This stiff half-brace holds the right side of a wearer's waist in a powered leg frame, passing about 180 N from the belly strap to the frame at the hip drives' peak, against sweat and daily use; 10 are made a year. Taking the middle of the body at strap height as datum, the frame's arm has its flat inner face 179 mm to the right, with M5 threads 24 mm ahead and 24 behind; an 8 mm washable liner inside the brace has its outer face 176 mm out, 119 ahead and 109 behind; and the loop for a 50 mm strap is held by one 4 mm rivet, 85 mm right of the middle in front. A back tube reaches 25 mm from the middle, its front face 116 mm behind the datum with a 6 mm foam pad on it, and the thighs rise under the front when the wearer sits. These places hold at the middle width: to fit the wearer, the arm is set up to 30 mm further in or out, and brace, liner and loop go with it.

At ten a year a mould would not pay, so the shell is cut flat from 3 mm polypropylene and bent hot over a form with inner radii of 87 mm in front and 75 behind. Polypropylene stands sweat and gives a little at its edges.

It is about 125 mm high at the side, where the frame holds it, and narrows to a 78 mm tongue in front, which leaves room for rising thighs and still backs the 50 mm strap. At the middle width both ends stop 46 mm from the middle, 21 mm clear of the back tube. At the narrowest they stop at 46 - 30 = 16 mm, so the rear end laps 25 - 16 = 9 mm over the tube: its outside, 112 mm back, passes 116 - 112 = 4 mm in front of the tube and presses the 6 mm pad in by 2 mm.

The two frame holes are 10.3 mm, for metal sleeves round the M5 screws: clamped directly, the plastic would creep and the screws would loosen. The strap's rivet presses its hole with 180 / (4.2 x 3) = 14 MPa, about half of what polypropylene bears. Four more 4.2 mm holes hold tape for the liner.

The part in build123d (millimetres):

```python
"""Right waist shell."""

import math
from collections import namedtuple
from build123d import *

LEFT, RIGHT = 1, -1  # the wearer's sides, as signs of x


def grid(xs, ys):
    return [(x, y) for x in xs for y in ys]


HIP_X = 199
HIP_PLATE_T = 10
ARM_T = 10
ARM_X = HIP_X - HIP_PLATE_T - ARM_T
WAIST_SCREWS = [(-24, 0), (24, 0)]
SHELL_T = 3
BEND_K = 0.5
WAIST_FRONT, WAIST_BACK, WAIST_FRONT_R, WAIST_BACK_R, WAIST_TONGUE_X, WAIST_RIVET_X = -122, 112, 90, 78, 46, 85
CUFF_RIVETS = (42, 102)
LINER_TAPE_PITCH = CUFF_RIVETS[1] - CUFF_RIVETS[0]
WAIST_RIVETS = grid((1, 2), (-LINER_TAPE_PITCH / 2, LINER_TAPE_PITCH / 2))  # face and height
SHELL_SLEEVE_D = 10
RIVET_HOLE = 4.2
WAIST_STRAP_RIVETS = (-12, 12)


def rounded(corners):
    """A face from corners (x, y) or (x, y, radius)."""
    points, ends, edges = [Vector(c[0], c[1]) for c in corners], [], []
    for k, (c, p) in enumerate(zip(corners, points)):
        a, b = (points[k - 1] - p).normalized(), (points[(k + 1) % len(points)] - p).normalized()
        half = math.radians(a.get_angle(b)) / 2
        if len(c) < 3 or not c[2] or half > 1.569:
            ends.append((p, p))
            continue
        ends.append((p + a * c[2] / math.tan(half), p + b * c[2] / math.tan(half)))
        edges.append(Edge.make_three_point_arc(ends[-1][0], p + (a + b).normalized() * c[2] * (1 / math.sin(half) - 1), ends[-1][1]))
    edges += [Edge.make_line(ends[k - 1][1], ends[k][0]) for k in range(len(ends)) if (ends[k - 1][1] - ends[k][0]).length > 1e-6]
    face = Face(Wire(edges))
    return face if face.normal_at().Z > 0 else -face


Bend = namedtuple("Bend", "start way angle radius length frame")


class Form:
    """The form over which a flat blank is bent: a chain of planes (point, normal) with an inner radius between each two.
    The blank's underside lies on them. Its x and y are those of the plane `base`, which is number `fixed` of the chain; the chain runs along `way`."""

    def __init__(self, planes, radii, thickness, base, fixed=0, way=(1, 0), k=BEND_K):
        self.thickness, self.base, self.fixed, self.k = thickness, base, fixed, k
        self.frames, self.bends = {fixed: base.location}, {}
        for step in (1, -1):
            onward = Vector(way) * step
            for j in range(fixed + step, len(planes) if step > 0 else -1, step):
                frame, radius = self.frames[j - step], radii[min(j, j - step)]
                point = self.flat(j - step, planes[j][0])
                normal = self.flat(j - step, Vector(planes[j][0]) + Vector(planes[j][1]).normalized()) - point
                across = Vector(normal.X, normal.Y).normalized()
                onward = across if across.dot(onward) > 0 else -across
                angle = math.atan2(-normal.dot(onward), normal.Z)
                setback = (radius + thickness * (angle > 0)) * math.tan(abs(angle) / 2)
                bend = Bend(point.dot(normal) / normal.dot(onward) - setback, onward, math.degrees(angle), radius, abs(angle) * (radius + k * thickness), frame)
                self.bends[j], self.frames[j] = bend, self.within(bend, 1)

    def flat(self, face, point):
        """Where a point of a face lies in the blank."""
        return (self.frames[face].inverse() * Pos(Vector(point))).position

    def axis(self, bend):
        height = bend.radius + self.thickness if bend.angle > 0 else -bend.radius
        return Axis(bend.way * bend.start + Vector(0, 0, height), bend.way.cross(Vector(0, 0, math.copysign(1, bend.angle))))

    def within(self, bend, share):
        """The blank's place at a share of the way through a bend."""
        axis = self.axis(bend)
        return bend.frame * Location(axis.position, axis.direction, abs(bend.angle) * share) * Pos(-axis.position - bend.way * bend.length * share)

    def section(self, blank, bend, share):
        middle, along = bend.way * (bend.start + bend.length * share), bend.way.cross(Vector(0, 0, 2000))
        ends = sorted((Vector(v) for v in blank.intersect(Edge.make_line(middle - along, middle + along)).vertices()), key=along.dot)
        up = Vector(0, 0, self.thickness)
        return [ends[0], ends[-1], ends[-1] + up, ends[0] + up]

    def fold(self, blank):
        """The blank as bent. Its holes lie between the bends."""
        middle, solids = blank.face(), []
        for step in (1, -1):
            rest, j = middle, self.fixed + step
            while j in self.bends:
                bend = self.bends[j]
                count = 10 + 2 * math.floor(bend.length / 15)
                shares = [n / count for n in range(count + 1)]
                cuts = [self.section(rest, bend, share) for share in shares]
                if all(abs((a - b).cross(bend.way).Z) < 1e-6 for cut in cuts for a, b in zip(cut, cuts[0])):
                    solids.append(bend.frame * Solid.revolve(Face(Wire.make_polygon(cuts[0])), abs(bend.angle), self.axis(bend)))
                else:
                    solids.append(Solid.make_loft([self.within(bend, share) * Wire.make_polygon(cut) for share, cut in zip(shares, cuts)]))
                before = rest.split(Plane(bend.way * bend.start, z_dir=bend.way), Keep.BOTTOM)
                rest = rest.split(Plane(bend.way * (bend.start + bend.length), z_dir=bend.way), Keep.TOP)
                if j - step == self.fixed:
                    middle = before
                else:
                    solids.append(bend.frame * Solid.extrude(before, (0, 0, self.thickness)))
                if j + step not in self.bends:
                    solids.append(self.frames[j] * Solid.extrude(rest, (0, 0, self.thickness)))
                j += step
        return (self.frames[self.fixed] * Solid.extrude(middle, (0, 0, self.thickness))).fuse(*solids, glue=True, tol=1e-4)


def upright_form(path, radii, thickness, fixed=0, origin=None, k=BEND_K):
    """A form that stands on a path in XY, with the material to the right of it. The blank's y is z."""
    points = [Vector(p) for p in path]
    ways = [(b - a).normalized() for a, b in zip(points, points[1:])]
    planes = [(p, way.cross(Vector(0, 0, 1))) for p, way in zip(points, ways)]
    return Form(planes, radii, thickness, Plane(Vector(origin or path[fixed]), ways[fixed], planes[fixed][1]), fixed, k=k)


def folded(form, blank):
    with BuildPart() as part:
        add(form.fold(blank))
    return part.part


def waist_rivet(face, z, side=LEFT):
    """A place on the outside of the shell's side (1) or back (2), with y upright."""
    return Plane((side * ARM_X, 0, z), (0, 1, 0), (side, 0, 0)) if face == 1 else Plane((side * WAIST_RIVET_X, WAIST_BACK, z), (1, 0, 0), (0, 1, 0))


def waist_sheet(inset, thickness, rim, screw_hole):
    """One layer of the left half of the waist brace: high at the side, a tongue in front."""
    x, front, back = ARM_X - inset, WAIST_FRONT + inset, WAIST_BACK - inset
    path = [(WAIST_TONGUE_X - rim, front), (x, front), (x, back), (WAIST_TONGUE_X - rim, back)]
    form = upright_form(path, [WAIST_FRONT_R - inset, WAIST_BACK_R - inset], thickness, 1, (x, 0))
    tongue, tail = form.flat(0, path[0]).X, form.flat(2, path[-1]).X
    neck = tongue + rim + 62
    with BuildSketch() as blank:
        add(rounded([(tongue, 38 + rim, 34 + rim), (tongue, -40 - rim, 34 + rim), (neck, -42 - rim, 90), (-75, -70 - rim, 90), (tail, -58 - rim, 25 + rim),
                     (tail, 62 + rim, 25 + rim), (-60, 56 + rim, 150), (neck, 42 + rim, 150)]))
        with Locations(WAIST_SCREWS):
            Circle(screw_hole / 2, mode=Mode.SUBTRACT)
    return form, blank.sketch


def waist_shell_sheet(side):
    """Drawn as the left half; the right one has the chafe's one rivet in place of the strap's two."""
    form, outline = waist_sheet(SHELL_T, SHELL_T, 0, SHELL_SLEEVE_D + 0.3)
    with BuildSketch() as blank:
        add(outline)
        with Locations(grid([form.flat(0, (WAIST_RIVET_X, WAIST_FRONT)).X], WAIST_STRAP_RIVETS if side == LEFT else [0])):
            Circle(RIVET_HOLE / 2, mode=Mode.SUBTRACT)
        with Locations([(form.flat(face, waist_rivet(face, z).origin).X, z) for face, z in WAIST_RIVETS]):
            Circle(RIVET_HOLE / 2, mode=Mode.SUBTRACT)
    return form, blank.sketch


left = folded(*waist_shell_sheet(RIGHT))
plane = Plane.YZ

with BuildPart() as right:
    mirror(left, plane)

result = right.part
```
